- One of two equal plates, above and below, that carry the pivot of a tyre changer's bead-breaker cylinder inside the cabinet.
- Datum: the pivot's upright axis.
- Cabinet wall: 4 mm steel, its inner face 31 mm from the axis. The piston rod leaves through it. Outside, level with each lug, a 10 mm steel rib is welded to the wall and runs past both ends of the lug's root.
- Pivot pin: 19.9 mm diameter, with a 48 mm flange on the lug's outer face. An M6 screw, 17.5 mm from the axis, measured along the wall, keeps it in.
- Cylinder: its nose fits between the lugs. A 228 mm flange starts 34 mm behind the axis, away from the wall.
- Motion: the cylinder swings 9 degrees one way and 11 the other.
- Load: 13.3 kN per lug toward the wall, with every bead.
- 2,000 a year.

The pull presses the lug against the cabinet wall, so I give it a broad root: 120 mm along the wall, narrowing to 40 mm at the free end. The load spreads along the root and passes through the thin sheet into the 10 mm rib behind it, instead of denting the sheet at one spot.

At 15 mm thick, the bearing pressure under the pin is 13.3 kN / (20 x 15 mm) = 44 MPa. The thickness also holds the M6 thread for the pin's screw.

The free end stops 24 mm behind the axis and has rounded corners. With the cylinder swung 11 degrees, its flange still passes clear.

I laser-cut the lug from S355, which welds well. The 20 mm pivot hole is drilled only after both lugs are on the cabinet, in one pass, because welding would pull separately drilled holes out of line. Paint is masked from the bore and the thread.

The model, in FreeCAD:

```python
"""Cylinder lug, in the cabinet's coordinates: the pivot's axis is at x = PIVOT_X, y = PIVOT_Y, the wall lies toward +X, and z = 0 is the lug's underside."""

import FreeCAD as App
import Part
from FreeCAD import Vector

WIDTH = 400
WALL = 4
SIDE = WIDTH / 2
PIVOT_X = 165
PIVOT_Y = 570
LUG_T = 15
KEEP_R = 17.5

outline = Part.makePolygon([
    Vector(SIDE - WALL, PIVOT_Y - 60, 0),
    Vector(SIDE - WALL, PIVOT_Y + 60, 0),
    Vector(PIVOT_X - 24, PIVOT_Y + 20, 0),
    Vector(PIVOT_X - 24, PIVOT_Y - 20, 0),
    Vector(SIDE - WALL, PIVOT_Y - 60, 0),
])
lug = Part.Face(outline).extrude(Vector(0, 0, LUG_T))

corners = [
    e for e in lug.Edges
    if e.BoundBox.ZLength > LUG_T / 2 and e.BoundBox.XMax < PIVOT_X - 23
]
lug = lug.makeFillet(15, corners)

pivot_hole = Part.makeCylinder(10, LUG_T + 2, Vector(PIVOT_X, PIVOT_Y, -1))
keep_hole = Part.makeCylinder(3, LUG_T + 2, Vector(PIVOT_X, PIVOT_Y + KEEP_R, -1))

result = lug.cut(pivot_hole).cut(keep_hole)
Part.show(result)
```
